- Side wall of the box that guards a furnace's heater terminals, which are live at 380 V between phases. One stands left, one right.
- Datum: the furnace's axis, the guard's upright midplane through it, and the guard's mid-height.
- Back: a round steel shell, 2000 mm in diameter.
- Outer face: 270 mm off the midplane.
- Front: a flat removable cover, its back 1160 mm from the axis. Its M6 screws sit 251 mm off the midplane, at heights ±170 and ±510 mm.
- Top and bottom: flat end plates, 1140 mm apart inside.
- Outside: a 1 kg terminal box on two M6 screws at mid-height, 992 and 1132 mm from the axis.
- Inside: a welded M10 earth stud.
- All screws are driven from outside, with no hand behind them.
- Indoor shop air.
- 50 a year.

The wall has to close the gap between a round shell and a flat cover, and hold screws that nobody can reach from behind.

I cut it from 3 mm S235 sheet, which welds to the shell and takes the earth stud, and fold it once. The fold gives a 30 mm lip for the cover and stiffens the free front edge. The side is 196 mm deep. Its straight back edge touches the shell on the inside and leaves under 1 mm outside, which the weld fills.

An M6 thread in 3 mm sheet would have only three turns, so six 8.7 mm holes take clinch nuts: four in the lip, two in the side. The lip's nuts are 11 mm wide and sit 19 mm from the corner, which leaves 5.5 mm to the free edge and 7 mm to the bend.

All holes are symmetrical about mid-height. The same piece, turned end for end, therefore serves left and right.

The part in build123d (millimetres):

```python
"""Guard side. An angle, with its outer corner on the z axis and its middle at z = 0."""

import math
from build123d import *

T3 = 3.04
CLINCH_HOLE = 8.7
SHELL_D = 2000
SHELL_R = SHELL_D / 2
GUARD_W = 540
GUARD_R = 1160
GUARD_H = 1140
GUARD_LIP = 30
GUARD_BEND = 3.5
GUARD_SCREW_PITCH = 340
GUARD_SCREWS = 4
BOX_GLAND_PITCH = 35
LID_GLANDS = 3
GUARD_BOX_R = 1062
LOW = (Align.CENTER, Align.CENTER, Align.MIN)
X = Vector(1, 0, 0)
Y = Vector(0, 1, 0)


def facing(at, along, x_dir=None):
    """A place whose z points along a direction."""
    return Location(Plane(origin=at, x_dir=x_dir, z_dir=along))


def drill_at(d, places, depth):
    with Locations(*places):
        Cylinder(d / 2, depth, align=LOW, mode=Mode.SUBTRACT)


def box_ears(glands, x=0, y=0):
    return [(x + side * (glands + 1) * BOX_GLAND_PITCH / 2, y) for side in (-1, 1)]


GUARD_DEPTH = GUARD_R - math.sqrt(SHELL_R**2 - (GUARD_W / 2 - T3) ** 2)
GUARD_SCREW_Z = [(k - (GUARD_SCREWS - 1) / 2) * GUARD_SCREW_PITCH for k in range(GUARD_SCREWS)]
GUARD_SCREW_IN = GUARD_LIP - 11
GUARD_SIDE_NUTS = [facing((-T3, -GUARD_SCREW_IN, z), -X) for z in GUARD_SCREW_Z] + [facing((x, -T3, 0), -Y) for x, _ in box_ears(LID_GLANDS, GUARD_BOX_R - GUARD_R)]

with BuildPart() as part:
    with BuildSketch() as section:
        Polygon((0, 0), (-GUARD_DEPTH, 0), (-GUARD_DEPTH, -T3), (-T3, -T3), (-T3, -GUARD_LIP), (0, -GUARD_LIP), align=None)
        fillet(section.vertices().sort_by_distance((-T3, -T3, 0))[0], GUARD_BEND)
        fillet(section.vertices().sort_by_distance((0, 0, 0))[0], GUARD_BEND + T3)
    extrude(amount=GUARD_H / 2, both=True)
    drill_at(CLINCH_HOLE, [at * Pos(0, 0, -T3) for at in GUARD_SIDE_NUTS], T3)

result = part.part
```
